Each of eight pipetting channels is a flat aluminium block in which a pinion drives a toothed rod up and down. This part closes the open face of the block, guides the rod, and carries one end of the pinion's hub. 2,400 a year are needed. Measure from the rod's axis at the block's mid-height.
- Seat: flat, 1.38 mm below two raised lands that are 114 mm apart. The next block can touch the lands, so nothing may stand above them.
- M2 threads in the seat at ±9 mm sideways, ±53 mm in height.
- Rod: stainless, 10 mm wide, sliding 210 mm against this part.
- Eight 4 mm square shafts pass through at ±13 mm sideways, ±13 and ±39 mm in height. Any one may carry the pinion, whose 8 mm hub stands 1.18 mm above the seat.
- Tooth load on the pinion is 47 N, shared with a bearing in the block.
- The part also pushes the pinion along its shaft as the channel travels.

Only 1.38 mm is available, and within it the cover has to be lid, slideway and bearing. A flat sheet of phosphor bronze, 1.2 mm thick, does all three without separate bushes. Stainless steel slides on bronze without seizing. The outline and holes are laser-cut, and the screw holes are then countersunk.

The sheet lies 0.18 mm below the lands, so closed-up blocks never press on it. Raised screw heads would cross that gap, hence the countersinks for M2. They are 4.4 mm across, to take the head's whole cone, and use 1 mm of the sheet's 1.2 mm. At 3.8 mm they would fit the head's rim but not its cone, and a full-size head would stand up to 0.3 mm proud, 0.12 mm above the lands.

All eight shaft positions have the same 8.1 mm hole. Seven let a shaft pass and one carries the hub. The pattern is symmetrical, so one cover fits every channel, either way up. Half the tooth load on the hub gives 23.5 N / (8 x 1.18 mm) = 2.5 MPa.

The height of 113.2 mm leaves 0.4 mm at each land. The width of 38 mm leaves about 2 mm of metal outside the bearing holes, and covers enough of the pinion's teeth to hold it in and push it along.

The part in CadQuery (millimetres):

```python
"""Channel cover."""

import cadquery as cq

SIDES = (-1, 1)
CLEAR = {2: 2.4, 2.5: 2.9, 3: 3.4, 4: 4.5, 5: 5.5}
SUNK_HEAD = {2: 4.4, 2.5: 4.7, 3: 6.72, 4: 8.96}  # M2: the head's whole cone, not its 3.8 mm rim
MODULE = 1
TEETH = 18
RACK_W = 10
RACK_T = 6
HUB_D = 8
PLAY = 0.1
MESH = RACK_W / 2 - MODULE + MODULE * TEETH / 2
BLOCK_H = 120
BLOCK_COVER_T = 1.2
LAND_H = 3
ROD_PLAY = 0.04
BLOCK_FACE, BLOCK_SCREWS = -(RACK_T + ROD_PLAY) / 2, [(x * 9, z * 53) for x in SIDES for z in SIDES]
PINION_Z = (-39, -13, 13, 39)
Z_SHAFTS = [(s * MESH, z) for s in (1, -1) for z in PINION_Z]

half, face = BLOCK_H / 2 - LAND_H - 0.4, BLOCK_FACE - BLOCK_COVER_T

result = (
    cq.Workplane("XZ", origin=(0, BLOCK_FACE, 0))
    .rect(38, 2 * half)
    .extrude(BLOCK_COVER_T)
    .edges("|Y")
    .fillet(1)
    .copyWorkplane(cq.Workplane("XZ", origin=(0, face, 0)))
    .pushPoints(Z_SHAFTS)
    .hole(HUB_D + PLAY)
    .pushPoints(BLOCK_SCREWS)
    .cskHole(CLEAR[2], SUNK_HEAD[2], 90)
)
```
